A fan-cooled vacuum pump needs a hood that guides its air and keeps hands off hot iron. Datum: the joint with the front cover (x = 0), centre plane (y = 0), bench (z = 0).

- Inside: finned iron 186 mm wide, up to 120 °C; motor 150 mm across, axis z = 113, fan end at x = 306.
- Rear air inlet: 60 cm² or more; no 12 mm finger may enter.
- Top fixing: at (82, 0), a 12.8 mm steel spigot through a 24 mm rubber washer whose top is at z = 201.5, with a 24 mm steel washer above.
- Side fixing: M4 at x = 130 and 240, z = 107, on pads at y = 97.8.
- Lowered over fittings 31 mm across at (32, ±45).
- Terminal box through the +y side: x 140 to 230, z 68 to 158.
- Cable: 11 mm boot at (205, 0) on top; 5.7 mm lead through the +y side at x = 280, z = 148.
- Skirt ends at z = 44, where a separate sheet-metal floor closes the underside from x = 16 to the rear. A tab on the floor, x 140 to 230, stands in the +y side up to z = 66.
- 4,000 a year.

So many openings in one shell, 4,000 times a year, favour injection moulding. The material is PA6 with 30% glass, because the wall passes a few millimetres from iron at 120 °C, where ABS would soften. The hood is painted.

It is about 320 mm long, 205 mm wide and open below, so the core leaves downward; the sides lean 0.6°. Ten grooves a side, 1.5 mm deep, leave ribs that stiffen the flat walls: 2.5 mm thick in the grooves and 4 mm at the ribs. Slides form these and the rear openings.

The rear has 30 slots of 44 × 6 mm, about 75 cm² in all, too low for a finger. The windows over the fittings are about 38 mm across, at least 3 mm clear all round as the hood comes down. The terminal box gets a notch 93 mm wide, open at the skirt; below the box the floor's tab closes it to hands. Ahead of the floor, at x 0 to 16, the underside is open and fingers can reach hot iron from below, so the hood and floor miss that need there. A sheet guard under this strip and the front cover, fitted after the pump, must close it. The boot's hole narrows to about 10.7 mm, so it grips the rubber. A flat recess at the top fixing seats the steel washer.

The model, in build123d:

```python
"""Main cover."""

from functools import cache
from math import radians, tan
from build123d import *

ON = (Align.CENTER, Align.CENTER, Align.MIN)
UNDER = (Align.CENTER, Align.CENTER, Align.MAX)
CUT = Mode.SUBTRACT
SIDES = (-1, 1)
AXIS_Z = 113
HALF_W, SKIRT_Z, LEDGE_Z, CROWN_Z, CROWN_HALF = 102.5, 44, 184, 205, 78
CROWN_R = (CROWN_HALF**2 + (CROWN_Z - LEDGE_Z) ** 2) / (2 * (CROWN_Z - LEDGE_Z))
WALL = 2.5
DRAFT = 0.6  # moulded sides lean
LEAN = tan(radians(DRAFT))
REAR_X, REAR_R, REAR_RIB = 319, 520, 3
GROOVES, GROOVE_PITCH, GROOVE_W, GROOVE_DEPTH = 10, 11.75, 8.5, 1.5
GROOVE_Z = [AXIS_Z + (k - (GROOVES - 1) / 2) * GROOVE_PITCH for k in range(GROOVES)]
PANEL_X, PANEL_L, PANEL_H, PANEL_PROUD = 151, 95, 39, 0.3
LOUVRE_L, LOUVRE_H, LOUVRE_PITCH = 44, 6, 48
AIR_IN = [(s * LOUVRE_PITCH, z) for s in (-1, 0, 1) for z in GROOVE_Z]
PORT_X = 32
PORT_Y = 45
PORT_WINDOW = 38
PAD_Z, PAD_D = 204, 26
MOTOR_PAD_X = 185
FLANGE_X = 70
FLANGE_T = 24
TBOX_W = 90
LEAD_HOLE = 13
LEAD_X = 280
LEAD_Z = 148
COVER_SCREW_X = (130, 240)
COVER_SCREW_Z = GROOVE_Z[4]
COVER_PAD_D = 13
COVER_PAD_PROUD = 0.2
SPACER_X = FLANGE_X + FLANGE_T / 2
SPACER_D = 12.8
NIPPLE_X = 205
BOOT_D = 11


def side_y(z):
    """Half the covers' width at a height."""
    return HALF_W - (z - SKIRT_Z) * LEAN


@cache
def hood(side, rear, top, below=0):
    """The main cover as a solid, set in by so much at its sides, rear and top."""
    foot, ledge = SKIRT_Z - below, LEDGE_Z - top
    with BuildPart() as body:
        with BuildSketch(Plane.YZ.offset(-below)):
            with Locations((0, CROWN_Z - CROWN_R)):
                Circle(CROWN_R - top)
            with Locations((0, ledge)):
                Rectangle(2 * HALF_W, CROWN_R, align=ON[1:], mode=Mode.INTERSECT)
            with Locations((0, foot)):
                Trapezoid(2 * (side_y(foot) - side), ledge - foot, 90 - DRAFT, align=ON[1:])
        extrude(amount=REAR_X + 20)
        with Locations(Location((REAR_X - REAR_R, 0, 0), (0, 0, 180))):
            Cone(REAR_R - rear + LEDGE_Z * LEAN, REAR_R - rear - LEDGE_Z * LEAN, 2 * LEDGE_Z, align=ON, mode=Mode.INTERSECT)
        back = body.faces().filter_by(GeomType.CONE).edges().filter_by(lambda e: e.center().Z > foot + 1)
        eaves = body.edges().filter_by(Axis.X).filter_by(lambda e: e.center().Z > foot + 1 and abs(e.center().Y) > CROWN_HALF + 5)
        fillet(back + eaves, 2.5 if not side else 1.5)
    return body.part


@cache
def make_main_cover():
    screws = [(x, COVER_SCREW_Z) for x in COVER_SCREW_X]
    with BuildPart() as cover:
        add(hood(0, 0, 0))
        with BuildPart(mode=CUT):
            with Locations(*[(REAR_X / 2, 0, z) for z in GROOVE_Z]):
                Box(REAR_X + 10, 3 * HALF_W, GROOVE_W)
            add(hood(GROOVE_DEPTH, REAR_RIB, 0, 1), mode=CUT)
        with BuildSketch(Plane((PANEL_X, -side_y(AXIS_Z) + 2, AXIS_Z), (1, 0, 0), (0, -1, LEAN))):
            RectangleRounded(PANEL_L, PANEL_H, 3.5)
        extrude(amount=2 + PANEL_PROUD, taper=5)
        with BuildSketch(Plane.XZ.offset(-side_y(COVER_SCREW_Z) - COVER_PAD_PROUD)), Locations(*screws):  # pads for the washers
            Circle(COVER_PAD_D / 2)
        extrude(amount=WALL, taper=-5)
        add(hood(GROOVE_DEPTH + WALL, REAR_RIB + WALL - 1, WALL, 5), mode=CUT)
        with BuildSketch(Plane.YZ.offset(REAR_X + 1)), Locations(*AIR_IN):  # cooling air inlet
            Rectangle(LOUVRE_L, LOUVRE_H)
        extrude(amount=-16, taper=1, mode=CUT)
        with Locations((SPACER_X, 0, PAD_Z)):
            Cylinder(PAD_D / 2 + 2, WALL, align=UNDER)
            Cylinder(PAD_D / 2, WALL, align=ON, mode=CUT)
        add(cover_holes(), mode=CUT)
        crown = cover.faces().filter_by(GeomType.CYLINDER).sort_by(SortBy.AREA)[-2:].sort_by(Axis.Z)[-1]
        fillet([edge for window in crown.inner_wires().sort_by(Axis.X)[:2] for edge in window.edges()], 1.5)
        with BuildSketch(Plane.XZ.offset(-HALF_W - 1)):  # notch for the terminal box, two screws, and the capacitor lead's way out
            with Locations((MOTOR_PAD_X, GROOVE_Z[-1] - 2)):
                Rectangle(TBOX_W + 3, LEDGE_Z, align=UNDER[1:])
            with Locations(*screws):
                Circle(2.4)
            with Locations((LEAD_X, LEAD_Z)):
                Circle(LEAD_HOLE / 2)
        extrude(amount=10, taper=1, mode=CUT)
    return cover.part


def cover_holes():
    with BuildPart() as pins:
        with BuildSketch(Plane.XY.offset(CROWN_Z + 1)):
            with Locations(*[(PORT_X, s * PORT_Y) for s in SIDES]):
                Circle(PORT_WINDOW / 2 + 0.5)
            with Locations((SPACER_X, 0)):
                Circle(SPACER_D / 2 + 0.8)
            with Locations((NIPPLE_X, 0)):
                Circle(BOOT_D / 2 - 0.05)
        extrude(amount=LEDGE_Z - CROWN_Z - 2, taper=2)
    return pins.part


result = make_main_cover()
```
